The storage tank of a lab water purifier is wiped out by hand through an opening in its back. This part forms the threaded rim of that opening.

Datum: the tank's outer face, z outward.

- The tank is HDPE, 6 mm thick and flat here, with a 106 mm hole.
- The joint is permanent and lies under up to 190 mm of water.
- The cap has a 112 mm female thread of 3 mm pitch. Ahead of it is a smooth 107.6 mm bore, which seals on a 103 x 2.5 mm O-ring with 20% squeeze. Its skirt reaches 20 mm below the neck's rim.
- The cap is turned with 4 N m.
- The clear opening must be at least 95 mm, with no ledge inside that holds dirt.
- Dilute bleach is used for cleaning.
- Make 3,000 a year.

A permanent, watertight joint to an HDPE tank is best welded, and that needs the same plastic. The neck is therefore HDPE, injection moulded, and round so that it can be spin-welded. Its flange is 121 mm across and 2.5 mm thick, which gives a weld ring about 7.5 mm wide around the hole.

A 105.8 mm spigot centres it in the hole and is 6 mm long, so it ends flush with the tank's inner face and leaves no ledge.

The rim stands at z 22.5, where the cap's 20 mm skirt just reaches the flange. The O-ring sits on a 103.6 mm nose at the rim, which leaves 2.0 mm for its 2.5 mm cord. A 4 mm plain land and 12 mm of thread follow, four turns. The bore stays at 100.8 mm or more.

The model, in CadQuery:

```python
"""Hatch neck."""

import cadquery as cq

TANK_WALL = 6
HATCH_HOLE = 106
VESSEL_WALL = 4.5
NECK_WALL = 5.6
FLANGE_T = 2.5
NOSE = 4
SEAL_STEP = 2.2
GLAND_H = 2
HATCH_D = 112
NECKS = {HATCH_D: (4, 12)}  # length of the plain land and of the thread


def turned(*points):
    """A solid about Z from (radius, z) corners."""
    return cq.Workplane("XZ").polyline(points).close().revolve(360, (0, 0, 0), (0, 1, 0))


def neck_length(d):
    return NOSE + sum(NECKS[d])


def neck(d, rim):
    """Corners of a neck: bore, beaded nose for the O-ring, plain land, thread, flange."""
    r, seal, start, flange = d / 2, d / 2 - SEAL_STEP, rim - NOSE - NECKS[d][0], rim - neck_length(d)
    nose = seal - GLAND_H
    return [(r - NECK_WALL, rim), (nose, rim), (nose + 0.2, rim - 0.4), (nose, rim - 1), (nose, rim - NOSE + 0.5), (nose + 0.3, rim - NOSE),
            (seal - 0.4, rim - NOSE), (seal - 0.3, start), (r, start), (r, flange), (r + VESSEL_WALL, flange),
            (r + VESSEL_WALL - 0.1, flange - FLANGE_T)]


HATCH_L = neck_length(HATCH_D) + FLANGE_T

r = HATCH_HOLE / 2

result = turned(*neck(HATCH_D, HATCH_L), (r - 0.1, 0), (r - 0.2, -TANK_WALL), (r - 2.3, -TANK_WALL))
```
